This housing carries two connection boxes, about 2 kg each, behind a welding robot's base and covers the cables between them. Distances are behind the robot's turning axis, above the floor, and from its middle plane.

- Two iron posts have outer faces 103 mm either side of the middle, with M6 threads 170 behind, at heights 54 and 138.
- The data box sits on a plane leaning 30° forward, centred 259 behind, 109 high and 6 to the right. Its M5 threads are 96 apart across and 88 up the slope. An M32 gland enters 10 further right and 43 down the slope.
- The power box joins the right side through a neck of 43 bore, 208 behind and 95 high. It has three M5 screws on a 52 circle, one of them straight up the slope.
- In front stands a drum of radius 160.4.
- A stop block 28 wide rises through the top, 163 to 195 behind. It stands on a crossbar 202 wide, whose top is 181 high. Its buffers and the robot's turning stop reach down to 188 over the roof.
- The motor cables inside carry up to 400 V, so the housing must be earthed to the posts.
- Spatter and dust; 1,500 a year.

Two light boxes and a cable space need a shell, not a casting. One blank of 2.66 mm steel, laser-cut and folded four times, gives the sloping back, floor, roof and both sides with no weld. Every hole is cut while the sheet is flat. The inner bend radius equals the thickness.

The sides lie outside the posts, so the housing slides on from behind and takes four M6 screws from the sides. It is 211 mm wide over them. The back leans at the data box's 30° and carries its four holes and a 36 mm opening for the gland. The right side has the neck's bore and three screw holes.

The front stays open toward the drum. The roof's front edge follows the drum in short straight cuts, about 1 mm clear at the closest. A slot 32 mm wide leaves 2 mm on each side of the stop block. The roof's top is 186 high, about 2 mm clear of the crossbar below and of the turning stop above. Powder coat protects the steel. Serrated washers under the screw heads bite through it and earth the housing to the posts.

Past its bend the roof widens by 4.5 mm on each side, to 0.8 mm from the side walls. At the bend's own width it would end 5.3 mm short of each, and spatter could fall through these two slots onto the cables. After coating, a dab of sealant closes the hole, about 5 mm wide, that the bends leave at each rear corner.

The model, in build123d:

```python
"""Connection housing."""

import math
from typing import NamedTuple
from build123d import *

X, Y, Z = Vector(1, 0, 0), Vector(0, 1, 0), Vector(0, 0, 1)
CUT = Mode.SUBTRACT
PITCH = {3: 0.5, 4: 0.7, 5: 0.8, 6: 1, 8: 1.25, 10: 1.5, 16: 1.5, 32: 1.5}
CLEARANCE = {3: 3.4, 4: 4.5, 5: 5.5, 6: 6.6, 8: 9}
DRILL_POINT = 140
LOCK_WASHER = 0.7


def facing(origin, normal, across=None):
    """A plane at origin whose z is normal."""
    return Plane(origin, across or (Z if abs(normal.X) > 0.99 else X), normal)


def back(plane):
    return Plane(plane.origin, plane.x_dir, -plane.z_dir)


def polar(radius, angle):
    return radius * math.cos(math.radians(angle)), radius * math.sin(math.radians(angle))


def ring(radius, count, start=0):
    return [polar(radius, start + 360 * k / count) for k in range(count)]


def corners(x, y):
    return [(x, y), (-x, y), (-x, -y), (x, -y)]


def within(plane, local):
    return Plane(plane.location * local.location)


CENTRE = [(0, 0)]


class Holes(NamedTuple):
    """Like holes that go in from the plane at. kind: through, flat (bottomed), tap, tap through or ream."""
    at: Plane
    points: list
    d: float
    depth: float
    kind: str = "through"

    @property
    def pilot(self):
        """Diameter and full depth of the tap drill."""
        return round(self.d - PITCH[self.d] + 0.01, 1), self.depth + 2 * PITCH[self.d]


class Bolts(NamedTuple):
    """Like screws of one link. Their heads, or their lock washers, bear on the plane at, and they clamp a thickness of grip."""
    name: str
    link: str
    at: Plane
    points: list
    d: int
    length: float
    grip: float
    standard: str = "ISO4762"
    washer: float = 0

    def clear(self, depth=None, skip=0):
        return Holes(self.at.offset(-skip), self.points, CLEARANCE[self.d], depth or self.grip - skip)

    def sunk(self, d, depth):
        return Holes(self.at.offset(depth), self.points, d, depth, "flat")

    def tapped(self, through=None):
        depth = through or math.ceil(self.length - self.grip + 1.5 * PITCH[self.d])
        return Holes(self.at.offset(-self.grip), self.points, self.d, depth, "tap through" if through else "tap")

    @property
    def places(self):
        return [FRAME[self.link] * self.at.location * Pos(*point) for point in self.points]

    @property
    def copies(self):
        return [f"{self.name}-{k + 1}" for k in range(len(self.points))]

    @property
    def washers(self):
        return [copy.replace("screw", "lock washer") for copy in self.copies if self.washer]


class Panel(NamedTuple):
    """A flat of sheet metal: outline (counter-clockwise), holes (x, y, d), windows, and flanges (from, to, angle, panel).
    A flange's panel has its origin at 'to', x toward 'from' and y away from the bend."""
    outline: list
    holes: list = []
    windows: list = []
    flanges: list = []


def box_outline(x0, y0, x1, y1, r=0):
    return [(x0, y0, r), (x1, y0, r), (x1, y1, r), (x0, y1, r)]


SHOULDER_X = 180
SHOULDER_Z = 400
LINK_LENGTH = 600
ELBOW_OFFSET = 120
FOREARM = 620
A2_POSE, A3_POSE, A5_POSE = 8, -2, 5  # from link upright, forearm square to it, hand straight
LINK = Pos(SHOULDER_X, 0, SHOULDER_Z) * Rot(0, A2_POSE, 0)
ARM = LINK * Pos(0, 0, LINK_LENGTH) * Rot(0, A3_POSE, 0) * Pos(0, 0, ELBOW_OFFSET)
WRIST = ARM * Pos(FOREARM, 0, 0)
HAND = WRIST * Rot(0, A5_POSE, 0)
FRAME = {"base": Location(), "column": Location(), "link": LINK, "arm": ARM, "fork": WRIST, "swivel": HAND, "flange": HAND, "A4 rotor": ARM, "A5 rotor": ARM, "A5 input": WRIST, "A6 input": HAND}
GLAND_THREAD = 32
POST_X = (-185, -156)
POST_Y = (78, 103)
STOP_X = -179
STOP_WIDTH = 31.75
STOP_HALF = 14
HOUSING_SHEET, HOUSING_SLOPE, HOUSING_TOP, HOUSING_BOTTOM, HOUSING_TOP_X, HOUSING_FRONT = 2.66, 30, 186, 38, -215, -126
HOUSING_HALF = POST_Y[1] + HOUSING_SHEET
SLOPE_LENGTH = (HOUSING_TOP - HOUSING_BOTTOM) / math.cos(math.radians(HOUSING_SLOPE))
UPHILL, OUTWARD = Z.rotate(Axis.Y, HOUSING_SLOPE), (-X).rotate(Axis.Y, HOUSING_SLOPE)
SLOPE = Plane(Vector(HOUSING_TOP_X, 0, HOUSING_TOP) - UPHILL * SLOPE_LENGTH / 2, -Y, OUTWARD)  # y runs uphill
HOUSING_BOLTS = [Bolts(f"Housing screw {name}", "base", facing((-170, way * HOUSING_HALF, 0), Y * way, Z), [(54, 0), (138, 0)], 6, 12, HOUSING_SHEET, "ISO7380", LOCK_WASHER)
                 for name, way in (("left", 1), ("right", -1))]
BOX_FLOOR = 7
POWER_BOX = (72, 154, 74)
DATA_SEAT = within(SLOPE, Plane((6, -3, 0)))
POWER_SEAT = within(SLOPE, Plane((174, 10, -88)))
DATA_ENTRY = Holes(within(DATA_SEAT, Plane((10, -43, BOX_FLOOR))), CENTRE, GLAND_THREAD, BOX_FLOOR, "tap through")
DATA_BOX_BOLTS = Bolts("Data box screw", "base", back(DATA_SEAT.offset(-HOUSING_SHEET)), corners(48, 44), 5, 10, HOUSING_SHEET, "ISO7380", LOCK_WASHER)
NECK_SEAT = within(POWER_SEAT, Plane((-POWER_BOX[0] / 2, 0, 36), Y, -X))
NECK_BORE = 43
NECK_LENGTH = -NECK_SEAT.origin.Y - HOUSING_HALF
NECK_BOLTS = Bolts("Box neck screw", "base", NECK_SEAT.offset(NECK_LENGTH + HOUSING_SHEET), ring(26, 3), 5, 45, NECK_LENGTH + HOUSING_SHEET, washer=LOCK_WASHER)


def outline(points):
    """A polygon through (x, y) or (x, y, corner radius)."""
    face = Face(Wire.make_polygon([p[:2] for p in points]))
    for x, y, r in (p for p in points if len(p) > 2 and p[2]):
        face = face.fillet_2d(r, [face.vertices().sort_by_distance((x, y, 0))[0]])
    return face


def wrap(circles, grow=0):
    """The outline that a band takes counter-clockwise round circles (x, y, r); a negative radius presses it in."""
    circles = [(Vector(x, y), r + grow) for x, y, r in circles]
    if len(circles) == 1:
        return Face(Wire.make_circle(circles[0][1], Plane(circles[0][0])))
    pairs = list(zip(circles, circles[1:] + circles[:1]))
    normals = [(b - a).normalized().rotate(Axis.Z, -math.degrees(math.acos((ra - rb) / (b - a).length))) for (a, ra), (b, rb) in pairs]
    edges = []
    for k, ((a, ra), (b, rb)) in enumerate(pairs):
        before, after = normals[k - 1], normals[k]
        edges += [Edge.make_tangent_arc(a + before * ra, Z.cross(before), a + after * ra), Edge.make_line(a + after * ra, b + after * rb)]
    return Face(Wire(edges))


def disc(r, x=0, y=0):
    return wrap([(x, y, r)])


def pad(face, at, start, end, mode=Mode.ADD):
    """Extrudes a sketch on the plane at, between two heights."""
    extrude(at.offset(start) * face, end - start, dir=at.z_dir, mode=mode)


def drill(*patterns):
    cutters = []
    for holes in patterns:
        r, profile = holes.d / 2, [(0, -holes.depth)]
        if holes.kind in ("tap", "ream"):
            d, depth = holes.pilot if holes.kind == "tap" else (holes.d - 0.2, holes.depth + 1)
            profile = [(d / 2, -holes.depth), (d / 2, -depth), (0, -depth - d / 2 / math.tan(math.radians(DRILL_POINT / 2)))]
        cutter = Solid.revolve(Plane.XZ * outline([(0, 0), (r, 0), (r, -holes.depth), *profile]), 360, Axis.Z)
        cutters += [holes.at.location * Pos(*point) * cutter for point in holes.points]
    add(cutters, mode=CUT)


def flange_plane(at, start, end):
    return within(at, Plane((*end, 0), Vector(*start) - Vector(*end), Z))


def bent(at, start, end, angle, thick):
    """The plane of the flange that is folded up from that edge of a panel."""
    height = 2 * thick if angle > 0 else -thick
    return Plane(flange_plane(at, start, end).location * Pos(0, 0, height) * Rot(angle, 0, 0) * Pos(0, 0, -height))


def fold(panel, thick, at=Plane.XY):
    """Adds a panel that lies on the plane at, and its flanges. The inner bend radius is one thickness."""
    openings = [*(disc(d / 2, x, y) for x, y, d in panel.holes), *map(outline, panel.windows)]
    pad(Face(outline(panel.outline).outer_wire(), [face.outer_wire() for face in openings]), at, 0, thick)
    for start, end, angle, child in panel.flanges:
        edge, height = flange_plane(at, start, end), 2 * thick if angle > 0 else -thick
        cut_end = within(edge, Plane.XZ) * outline(box_outline(0, 0, math.dist(start, end), thick))
        revolve(cut_end, Axis(edge.offset(height).origin, edge.x_dir * math.copysign(1, angle)), abs(angle))
        fold(child, thick, bent(at, start, end, angle, thick))


def holes_on(plane, *patterns):
    """Holes as a panel on that plane lists them."""
    return [(*tuple(plane.to_local_coords(holes.at.from_local_coords(point)))[:2], holes.d) for holes in patterns for point in holes.points]


def housing_panel():
    """The sloping back of the connection housing, with floor, roof and both sides folded from it."""
    t, at = HOUSING_SHEET, SLOPE.offset(-HOUSING_SHEET)
    half = HOUSING_HALF - 2 * t
    top, bottom = (way * (SLOPE_LENGTH / 2 - 2 * t * math.tan(math.radians(90 - way * HOUSING_SLOPE) / 2)) for way in (1, -1))

    def flange(start, end, angle, points, *patterns):
        plane = bent(at, start, end, angle, t)
        far = [tuple(plane.to_local_coords(Vector(point)))[:2] for point in points]
        return start, end, angle, Panel([(0, 0), (math.dist(start, end), 0), *(far if far[0][0] > far[-1][0] else far[::-1])], holes_on(plane, *patterns))

    both = lambda points, z: [(x, y, z) for x, y in points] + [(x, -y, z) for x, y in points[::-1]]
    edge, notch = half - t, STOP_X - STOP_WIDTH / 2 - 1.5
    roof = edge + 4.5  # past its bend the roof widens, to 0.8 from the sides
    flanges = [flange((-edge, bottom), (edge, bottom), -90 - HOUSING_SLOPE, both([(POST_X[0] - 8, edge)], HOUSING_BOTTOM)),
               flange((edge, top), (-edge, top), -90 + HOUSING_SLOPE, both([(HOUSING_TOP_X + 4, roof), (HOUSING_FRONT, roof), (-148, 70), (-159, 37), (-163, STOP_HALF + 2), (notch, STOP_HALF + 2)], HOUSING_TOP))]
    for way, bolts, more in ((1, HOUSING_BOLTS[0], []), (-1, HOUSING_BOLTS[1], [NECK_BOLTS.clear(), Holes(NECK_SEAT, CENTRE, NECK_BORE, t)])):
        start, end = [(-way * half, top - t), (-way * half, bottom + t)][::way]
        rim = [(HOUSING_TOP_X + 8, HOUSING_TOP - t), (HOUSING_FRONT, HOUSING_TOP - t), (HOUSING_FRONT, HOUSING_BOTTOM + t), (HOUSING_TOP_X - 66, HOUSING_BOTTOM + t)]
        flanges.append(flange(start, end, -90, [(x, way * HOUSING_HALF, z) for x, z in rim], bolts.clear(), *more))
    return Panel(box_outline(-half, bottom, half, top), holes_on(at, DATA_BOX_BOLTS.clear(), DATA_ENTRY._replace(d=GLAND_THREAD + 4)), [], flanges), t, at


def sheet_piece(panel, *threads):
    with BuildPart() as piece:
        fold(*panel)
        if threads:
            drill(*threads)
    return piece.part


result = sheet_piece(housing_panel())
```
